- Link between hip and knee of a toy robot's right leg. A crank moves the leg, and the leg carries no weight.
- Distances run outward from the gearbox wall.
- Hip: a hollow boss, 7.0 across. Two sprung lips at opposite sides stand 0.45 beyond it, from 6.5 to 7.4 out.
- Crank: its axle lies 6.1 forward of the hip and 17.9 below. Radius 3; disc from 0.2 to 1.4.
- Shin: 13.8 from ankle to knee, lying from 1.6 to 4.8. Its knee pin is 4.2 across. At the pin's end, from 7.6 out, a lug 1.7 wide reaches 3.1 from the centre and points to the ankle.
- If a finger holds the leg, the crank pushes with up to 12 N.
- A child assembles it without tools; it must not fall off while running.
- 50,000 a year.

Hip and ankle are at most 21.9 apart, so with a 13.8 shin anything under 8.1 would lock straight. At 12.2 the knee stays between 75 and 115 degrees, and the thigh rocks through 29.

The thigh is a 2.4 plate that runs between shin and lug with 0.2 either side. At the hip a hub 4.8 long reaches inward past shin and crank, almost to the wall, and gives the plate a long bearing on the boss. A recess 1.1 deep lets the two lips spring out and hold it.

The knee hole is 4.4 across, with a keyway 2.2 wide for the lug. The keyway lies at 105 degrees from the thigh's line, on the side away from the ankle. In running the lug never comes within 150 degrees of it, so the knee can't unlock. ABS is enough for 12 N, and every opening lies along the mould's pull.

CAD program (build123d, mm):

```python
"""Right thigh. The origin is on the hip's axis, in the plate's inner face, 5.0 out from the gearbox wall.

x runs to the knee, y away from the ankle and z outward. CASE_X, PEDAL_X, SHIN_X and THIGH_X count from the robot's middle.
"""

import math
from build123d import *

DRAFT = 0.7  # degrees
PLAY = 0.2  # running clearance


def polar(radius, angle, start=(0, 0)):
    return start[0] + radius * math.cos(math.radians(angle)), start[1] + radius * math.sin(math.radians(angle))


CASE_X = 13
HIP_D = 7
THIGH_L = 12.2
CRANK_T = 1.2
PEDAL_X = CASE_X + PLAY
SHIN_X, SHIN_T, THIGH_T = PEDAL_X + CRANK_T + PLAY, 3.2, 2.4
THIGH_X = SHIN_X + SHIN_T + PLAY
KNEE_D, LUG_W, LUG_R, KEYWAY_ANGLE, LIP_H = 4.2, 1.8, 3.1, 105, 0.9


def drafted(sketch, start, end, draft=DRAFT, mode=Mode.ADD):
    """Extrudes a sketch from one height to another, up or down, narrowing as it goes."""
    for face in sketch.faces():
        solid = Solid.extrude(face, (0, 0, abs(end - start)))
        if draft:
            solid = solid.draft(solid.faces().sort_by(Axis.Z)[1:-1], Plane.XY, draft)
        add(Pos(0, 0, start) * (solid if end > start else solid.mirror(Plane.XY)), mode=mode)


def pad(xs, ys, zs, radius=0, draft=DRAFT, mode=Mode.ADD):
    """A block or pocket that has its full size at the first height."""
    with BuildSketch() as plan:
        with Locations((sum(xs) / 2, sum(ys) / 2)):
            size = abs(xs[1] - xs[0]), abs(ys[1] - ys[0])
            RectangleRounded(*size, radius) if radius else Rectangle(*size)
    drafted(plan.sketch, *zs, draft, mode)


def post(at, diameter, zs, draft=DRAFT, mode=Mode.ADD):
    """A round boss or hole that has its full size at the first height."""
    height = abs(zs[1] - zs[0])
    plane = Plane((*at, zs[0]), x_dir=(1, 0, 0), z_dir=(0, 0, zs[1] - zs[0]))
    tip = diameter / 2 - height * math.tan(math.radians(draft))
    add(Solid.make_cone(diameter / 2, tip, height, plane) if draft else Solid.make_cylinder(diameter / 2, height, plane), mode=mode)


def about(middle, width):
    """The two ends of a centred span."""
    return middle - width / 2, middle + width / 2


def closed_curve(points):
    """A smooth outline through points, as a sketch."""
    with BuildSketch() as outline:
        with BuildLine():
            Spline(points, periodic=True)
        make_face()
    return outline.sketch


knee, hip_r, knee_r = (THIGH_L, 0), 5.2, 4.6
with BuildPart() as link:
    round_hip, round_knee = [polar(hip_r, a) for a in range(110, 291, 30)], [polar(knee_r, a, knee) for a in range(-100, 51, 30)]
    drafted(closed_curve([*round_hip, (6, -3.7), *round_knee, (10.5, 5.3), (5.5, 6)]), 0, THIGH_T, 0)
    fillet(link.edges().group_by(Axis.Z)[-1], 0.7)
    post((0, 0), 2 * hip_r - 0.3, (0, PEDAL_X - THIGH_X))
    post((0, 0), HIP_D + 0.35, (PEDAL_X - THIGH_X, THIGH_T), mode=Mode.SUBTRACT)
    post((0, 0), HIP_D + 0.9, (PEDAL_X - THIGH_X, PEDAL_X - THIGH_X + 0.5), 35, Mode.SUBTRACT)
    post((0, 0), HIP_D + 1.2, (THIGH_T, THIGH_T - LIP_H - PLAY), 0, Mode.SUBTRACT)
    post(knee, KNEE_D + PLAY, (0, THIGH_T), 0, Mode.SUBTRACT)
    with Locations(Location((*knee, 0), KEYWAY_ANGLE)):
        pad((0, LUG_R + PLAY), about(0, LUG_W + 2 * PLAY), (0, THIGH_T), draft=0, mode=Mode.SUBTRACT)

result = link.part
```
